- Lower half of a vacuum pump's exhaust filter. It collects the oil and shows its level.
- Datum: the filter's vertical axis, at the joint with the lid; y runs to the back.
- Lid above, 112 x 120 mm plus a 45 mm wide block that stands 5 mm further forward: sits metal to metal, with a 108 x 3 O-ring between. Its M6 screws stand at x ±40, y −55 and +47, and reach 13.5 mm down.
- A cartridge, 79.2 mm across, hangs on the axis to 81 mm below the joint. 0.5 l of oil must stay 10 mm clear of it.
- Window insert in front: M32 x 1.5, then a 30 mm nose that stops 14.1 mm deep on a flat face with a 20 mm opening. It must show that oil level.
- Drain: M16 x 1.5 plug, sealing ring 24 mm across.
- Flat for a label, 33 x 46.5 mm.
- 0.7 bar inside, mineral oil, 60 °C.
- Height up to 190 mm; 2,000 a year.

The level decides the shape. The screws need metal in the corners of the rim, so the mouth is 94 x 100 mm with 39.5 mm radii. Below it the room widens to about 98 cm². Half a litre then stands about 15 mm under the cartridge, within the window's 20 mm.

A room wider than its mouth needs a sand core. I cast it in A356 in a gravity die, which suits 2,000 a year, and mill rim and ports.

Walls are 5 mm at the back and 5 to 7 mm at the sides. The back spans 96 mm and sees 0.5 x 0.07 x (96/5)² = 13 MPa.

The O-ring's groove, 4 x 2.3 mm, runs inside the screws on a 348.5 mm line, which matches the ring's own length, and squeezes it by 23 %. Bosses inside give the window its stop and the drain 11 mm of thread. The trough-shaped floor falls 3° to the drain, and skirts at the sides and front form the foot.

The part in build123d (millimetres):

```python
"""Body. z = 0 is the foot, on the filter's axis; the joint with the lid is at z = 164."""

from functools import cache
from math import atan, degrees, radians, tan
from build123d import *

BODY_H, BODY_HALF_W, BODY_TAPER = 164, 56.5, 2  # half width at the top of the side crease; less at the foot
FRONT, BACK, SIDE_DRAFT, EDGE_R, BLEND_R = -63, 55, 1.5, 2, 1
RECESS_TOP, RECESS_W, RECESS_FOOT_W, RECESS_DEPTH, RECESS_R, RECESS_DRAFT = 148.5, 41, 44, 2.5, 4, 20
RECESS_Y = FRONT + RECESS_DEPTH
POCKET_TOP, POCKET_W, POCKET_Y, POCKET_R, POCKET_EDGE_R = 43, 39.5, -53, 3, 0.6
SKIRT_X, SKIRT_DRAFT, FRONT_SKIRT, ROOT_R = 48, 3, 8, 3
BELLY_R, BELLY_Z, BELLY_FALL = 110, 10, 3  # height at the back; the floor falls toward the drain
KEEL_W, KEEL_H, KEEL_Z = 40, 4, 9  # the flat along the belly
DRAIN_RIB_W, DRAIN_RIB_L = 22, 24  # under the drain
WALL = 5
BOSS_DRAFT = 10
ROOM_HALF_W, ROOM_FRONT, ROOM_BACK, ROOM_R = 49.5, RECESS_Y + WALL, BACK - WALL, 7  # 0.5 l stands 4 above the window's middle
STEP_W, STEP_R, SIGHT_BOSS_D, PORT_BOSS_Y = 52, 2.5, 39, -42.5  # inside, behind window and drain
SCREW_X = 40
SCREW_FRONT = -55
SCREW_BACK = 47
SEAM = 0.5
SCREWS = [(x, y) for y in (SCREW_FRONT, SCREW_BACK) for x in (-SCREW_X, SCREW_X)]
M6 = 6
M6_PITCH = 1
SCREW_TAP, SCREW_DRILL = 17, 20
GROOVE_W = 4
GROOVE_DEPTH = 2.3
TRACK_W, TRACK_L, TRACK_R, TRACK_Y = 103, 109, 44, (FRONT + BACK) / 2  # middle line of the rim's groove, inside the screws
MOUTH_INSET, RIM_H = 4.5, 16  # the opening within that line, and its height
SIGHT_Z, SIGHT_D, FINE_PITCH, SIGHT_OPEN = 63.5, 32, 1.5, 20
RING_L = 7
SLIP_T = 0.5
GLASS_T = 4
GLASS_SEAL_GAP = 2.6
NOSE_L = SLIP_T + GLASS_T + GLASS_SEAL_GAP
SIGHT_DEPTH = RING_L + NOSE_L
SIGHT_TAP, THROUGH_WALL = 11.5, 20
DRAIN_Z, DRAIN_D, DRAIN_BOSS_D, DRAIN_BOSS_H, SPOT_D, SPOT_DEPTH = 18.5, 16, 27, 1.2, 24.5, 0.4
DRAIN_TAP, DRAIN_DRILL = 15, 18
SPOT_Y = POCKET_Y - DRAIN_BOSS_H + SPOT_DEPTH
UP = (Align.CENTER, Align.CENTER, Align.MIN)
DOWN = (Align.CENTER, Align.CENTER, Align.MAX)


def slant(angle):
    return tan(radians(angle))


def facing_front(y, z=0):
    """A plane on the centre line whose normal points out of the front."""
    return Plane((0, y, z), x_dir=(1, 0, 0), z_dir=(0, -1, 0))


def creased(half_w, front, back):
    """A plan whose sides fall away from the crease."""
    side = [(half_w + front * slant(SIDE_DRAFT), front), (half_w, 0), (half_w - back * slant(SIDE_DRAFT), back)]
    return side + [(-x, y) for x, y in side[::-1]]


def track(inset=0):
    """The line of the lid's O-ring, or a line inside it."""
    with BuildSketch() as plan:
        with Locations((0, TRACK_Y)):
            RectangleRounded(TRACK_W - 2 * inset, TRACK_L - 2 * inset, TRACK_R - inset)
    return plan.sketch


def belly_plane():
    """On the back face, square to the falling floor."""
    return Plane((0, BACK, 0), x_dir=(1, 0, 0), z_dir=(0, -1, -slant(BELLY_FALL)))


def drill_point(d):
    return d / 2 * slant(31)


def tapped(places, d, pitch, thread, drill):
    """Tapped holes with the drill's point, for subtracting; each runs along -z of its place."""
    with BuildPart() as holes:
        with Locations(*places):
            Cylinder(d / 2, thread, align=DOWN)
            Cylinder((d - pitch) / 2, drill, align=DOWN)
            with Locations((0, 0, -drill)):
                Cone(0, (d - pitch) / 2, drill_point(d - pitch), align=DOWN)
    return holes.part


@cache
def body_room(stock=0):
    """The sump, as the sand core forms it: it narrows at the top to a rim that takes the seal and the screws."""
    with BuildPart() as mouth:
        with BuildSketch(Plane.XY.offset(BODY_H - RIM_H)) as throat:
            add(track(MOUTH_INSET))
        extrude(amount=RIM_H + stock)
        extrude(throat.sketch, RIM_H - BODY_H, taper=-45)
    with BuildPart() as room:
        with BuildSketch() as plan:
            Polygon(*creased(ROOM_HALF_W, ROOM_FRONT, ROOM_BACK), align=None)
            fillet(plan.vertices().filter_by(lambda v: abs(v.Y) > 1), ROOM_R)
        extrude(amount=BODY_H + stock)
        # The wall steps in behind the plug's pocket, and carries a boss for the window and one for the drain
        for y, z, width in ((POCKET_Y + WALL, SIGHT_Z, STEP_W), (PORT_BOSS_Y, DRAIN_Z, DRAIN_BOSS_D)):
            with BuildSketch(facing_front(y)):
                SlotCenterToCenter(2 * z, width, rotation=90)
            extrude(amount=y - FRONT, taper=-BOSS_DRAFT, mode=Mode.SUBTRACT)
        with BuildSketch(facing_front(PORT_BOSS_Y, SIGHT_Z)):
            Circle(SIGHT_BOSS_D / 2)
        extrude(amount=PORT_BOSS_Y - POCKET_Y, taper=-BOSS_DRAFT, mode=Mode.SUBTRACT)
        steps = room.edges().filter_by_position(Axis.X, -SCREW_X, SCREW_X).filter_by_position(Axis.Z, 1, BODY_H - RIM_H)
        fillet(steps.filter_by(lambda e: e.center().Y < 0 and e.bounding_box().size.Y < 0.1), STEP_R)
        with BuildSketch(belly_plane()):
            with Locations((0, BELLY_Z + BELLY_R)):
                Circle(BELLY_R - WALL)
        extrude(amount=BODY_H, both=True, mode=Mode.INTERSECT)
        fillet(room.faces().filter_by(GeomType.CYLINDER).sort_by(SortBy.AREA)[-1].edges(), EDGE_R)
        add(mouth.part, mode=Mode.INTERSECT)
    return room.part


@cache
def body_underside():
    """The room between the skirts, under the arched floor."""
    with BuildPart() as room:
        with BuildSketch(belly_plane()) as arch:
            with Locations((0, -10)):
                Trapezoid(2 * (SKIRT_X + 10 * slant(SKIRT_DRAFT)), POCKET_TOP, 90 - SKIRT_DRAFT, align=(Align.CENTER, Align.MIN))
            with Locations((0, BELLY_Z + BELLY_R)):
                Circle(BELLY_R, mode=Mode.SUBTRACT)
            fillet(arch.vertices().group_by(Axis.Y)[-1], ROOT_R)
            with Locations((0, KEEL_Z)):
                Trapezoid(KEEL_W, KEEL_H, 135, align=(Align.CENTER, Align.MIN), mode=Mode.SUBTRACT)
        extrude(amount=BODY_H, both=True)
        split(bisect_by=Plane((0, FRONT + FRONT_SKIRT, 0), z_dir=(0, 1, -slant(SKIRT_DRAFT))))
    return room.part


def body_casting(stock=0):
    """The pot before machining, with stock on its rim."""
    with BuildPart() as pocket:
        with BuildSketch(facing_front(FRONT).rotated((0, 0, 180))):
            RectangleRounded(POCKET_W, 2 * POCKET_TOP, POCKET_R)
        extrude(amount=POCKET_Y - FRONT, taper=SKIRT_DRAFT)
        fillet(pocket.edges().group_by(Axis.Y)[-1], POCKET_R / 2)
    with BuildPart() as body:
        with BuildSketch():
            Polygon(*creased(BODY_HALF_W, FRONT, BACK), align=None)
        extrude(amount=BODY_H + stock)
        sides = body.faces().filter_by(lambda f: abs(f.normal_at().X) > 0.9)
        draft(sides, Plane.XY.offset(BODY_H), -degrees(atan(BODY_TAPER / BODY_H)))
        fillet(body.edges().filter_by(lambda e: abs(e.center().Y) > 1 and e.center().Z < BODY_H - 1), EDGE_R)
        add(body_underside(), mode=Mode.SUBTRACT)
        # Recess for label and window, and the plug's pocket
        with BuildSketch(facing_front(FRONT).rotated((0, 0, 180))) as recess:
            Polygon((-RECESS_FOOT_W / 2, -10), (RECESS_FOOT_W / 2, -10), (RECESS_W / 2, RECESS_TOP), (-RECESS_W / 2, RECESS_TOP), align=None)
            fillet(recess.vertices(), RECESS_R)
        extrude(amount=RECESS_DEPTH, taper=RECESS_DRAFT, mode=Mode.SUBTRACT)
        fillet(body.edges(Select.LAST).filter_by(lambda e: e.center().Z > EDGE_R and e.bounding_box().size.Y < 0.1), BLEND_R)
        add(pocket.part, mode=Mode.SUBTRACT)
        fillet(body.edges(Select.NEW).filter_by(lambda e: abs(e.center().Y - RECESS_Y) < 0.1 and e.center().Z > 1), POCKET_EDGE_R)
        # The drain's boss runs down into the rib under it
        with BuildSketch(facing_front(POCKET_Y)) as rib:
            Trapezoid(DRAIN_RIB_W, KEEL_Z, 110, align=(Align.CENTER, Align.MIN))
        extrude(amount=-DRAIN_RIB_L)
        extrude(rib.sketch, DRAIN_BOSS_H, taper=45)
        with BuildSketch(facing_front(POCKET_Y, DRAIN_Z)):
            Circle(DRAIN_BOSS_D / 2 + DRAIN_BOSS_H)
        extrude(amount=DRAIN_BOSS_H, taper=45)
        add(body_room(stock), mode=Mode.SUBTRACT)
        # Cored leads for window and drain
        for y, z, d in ((RECESS_Y + SIGHT_DEPTH - 1, SIGHT_Z, SIGHT_D - FINE_PITCH), (PORT_BOSS_Y, SIGHT_Z, SIGHT_OPEN), (PORT_BOSS_Y, DRAIN_Z, DRAIN_D - FINE_PITCH)):
            with Locations(facing_front(y, z)):
                Cone(d / 2 - 2, d / 2 - 1.2, y - FRONT, align=UP, mode=Mode.SUBTRACT)
    return body.part


with BuildPart() as body:
    add(body_casting())
    # The rim's broken edge, which shows as the seam
    with BuildSketch(Plane.XY.offset(BODY_H)):
        Polygon(*creased(BODY_HALF_W - SEAM, FRONT + SEAM, BACK - SEAM), align=None)
    extrude(amount=-BODY_H, taper=-45, mode=Mode.INTERSECT)
    add(tapped([(x, y, BODY_H) for x, y in SCREWS], M6, M6_PITCH, SCREW_TAP, SCREW_DRILL), mode=Mode.SUBTRACT)
    with BuildSketch(Plane.XY.offset(BODY_H)):
        add(track(-GROOVE_W / 2))
        add(track(GROOVE_W / 2), mode=Mode.SUBTRACT)
    extrude(amount=-GROOVE_DEPTH, mode=Mode.SUBTRACT)
    with Locations(facing_front(RECESS_Y, SIGHT_Z)):
        for d, depth in ((SIGHT_D, SIGHT_TAP), (SIGHT_D - FINE_PITCH, SIGHT_DEPTH), (SIGHT_OPEN, THROUGH_WALL)):
            Cylinder(d / 2, depth, align=DOWN, mode=Mode.SUBTRACT)
    with Locations(facing_front(SPOT_Y, DRAIN_Z)):
        Cylinder(SPOT_D / 2, SPOT_DEPTH, align=UP, mode=Mode.SUBTRACT)
    add(tapped([facing_front(SPOT_Y, DRAIN_Z)], DRAIN_D, FINE_PITCH, DRAIN_TAP, DRAIN_DRILL), mode=Mode.SUBTRACT)

result = body.part
```
